Half a million terminal blocks a year each need a spring that holds a pushed-in wire of 0.5 to 10 mm² against copper, with at least 13 N on 6 mm², and that yields 4.1 mm when a button is pressed. In side view, from the centre of a small rounded housing boss (1.2 mm radius, tapering to a tip 2.3 mm below, with a rib arching over it at 2.4 mm), the copper window has its rear face starting at (0.2, -5.65), 3.6 mm deep and leaning 23° toward the wire, and its contact face starting at (9.85, -5.65), 7.8 mm long and leaning 12° the other way. The window is 4.6 mm wide; the button's nose, 2.5 mm wide, stands at (3.7, -3.8) and moves 3 mm down, 10° from upright toward the rear face.

The rear leg has to stay put while the other leg folds toward it, so a single bent strip with a bow between them is enough. It is stainless 301, 0.4 x 6 mm, stamped and formed with inner radii of 1.6 mm, four thicknesses.

The bow fits between boss and rib. The rear leg lies along the window's rear face; there it narrows to a tail of 2.4 mm that hooks under the rim, while the full-width shoulders stay just above the copper. The clamping leg bends outward under the button's nose and continues as a tongue 3.5 mm wide, which clears the 4.6 mm window and meets the contact face with its cut end. That edge bites when the wire is pulled.

About 15 N on a 6 mm² wire gives 15 x 11.5 / 0.16, some 1,100 MPa in the bow. Full opening is estimated at 2,000 MPa, just over yield, so the spring is formed wider and preset. Thicker strip would press harder but be overstrained further.

The part in CadQuery (millimetres):

```python
"""Button spring."""

from math import copysign, cos, radians, sin
import cadquery as cq

COLLAR_LEAN = 23  # of the window's rear face, which the rear leg follows
SPRING_T = 0.4
SPRING_W = 6
TONGUE_W = 3.5
BEND_R = 4 * SPRING_T
STUB = (0.45, 0, 0)  # the straight end that a forming slide needs
BUTTON_CLAMP = dict(heading=COLLAR_LEAN - 90, rear=[(5.2, 0, 0)], tail=[(3.55, -55, BEND_R), STUB],
                    leg=[(0, -198, BEND_R), (2.6, 50, BEND_R), (0.8, 0, 0)], tongue=[(0, 18, BEND_R), (1.6, -36, BEND_R), (4.35, 0, 0)],
                    tail_w=2.4)


def at(place, along, up):
    """A place (x, z, heading) in the side view, moved along and square to its heading."""
    x, z, heading = place
    a = radians(heading)
    return x + along * cos(a) - up * sin(a), z + along * sin(a) + up * cos(a), heading


def follow(place, run, t):
    """Where the middle of a strip of thickness t arrives after a run."""
    for length, turn, r in run:
        arm = copysign(r + t / 2, turn)
        x, z, heading = at(place, length, arm)
        place = at((x, z, heading + turn), 0, -arm)
    return place


def strip(place, run, t, width):
    """A run of (length, turn, inner radius), drawn from the side and extruded to its width."""
    stops = [(None, place)]  # the middle of the bend, if any, and the end of each piece
    for length, turn, r in run:
        if length:
            place = follow(place, [(length, 0, 0)], t)
            stops.append((None, place))
        if turn:
            middle = follow(place, [(0, turn / 2, r)], t)
            place = follow(place, [(0, turn, r)], t)
            stops.append((middle, place))

    def draw(outline, middle, end, up):
        if middle is None:
            return outline.lineTo(*at(end, 0, up)[:2])
        return outline.threePointArc(at(middle, 0, up)[:2], at(end, 0, up)[:2])

    outline = cq.Workplane("XZ").moveTo(*at(stops[0][1], 0, t / 2)[:2])
    for middle, end in stops[1:]:
        outline = draw(outline, middle, end, t / 2)
    outline = outline.lineTo(*at(place, 0, -t / 2)[:2])
    for (middle, _), (_, start) in zip(stops[:0:-1], stops[-2::-1]):
        outline = draw(outline, middle, start, -t / 2)
    return outline.close().extrude(width / 2, both=True)


def spring_places(clamp):
    """About the bow's centre: where the bow starts, where the rear leg starts, and where the tongue starts."""
    _, turn, r = clamp["leg"][0]
    rear = at((0, 0, clamp["heading"]), 0, copysign(r + SPRING_T / 2, turn))
    bow = (rear[0], rear[1], rear[2] + 180)
    return bow, rear, follow(bow, clamp["leg"], SPRING_T)


clamp = BUTTON_CLAMP

bow, rear, knee = spring_places(clamp)
result = (
    strip(bow, clamp["leg"], SPRING_T, SPRING_W)
    .union(strip(rear, clamp["rear"], SPRING_T, SPRING_W))
    .union(strip(follow(rear, clamp["rear"], SPRING_T), clamp["tail"], SPRING_T, clamp["tail_w"]))
    .union(strip(knee, clamp["tongue"], SPRING_T, TONGUE_W))
)
```
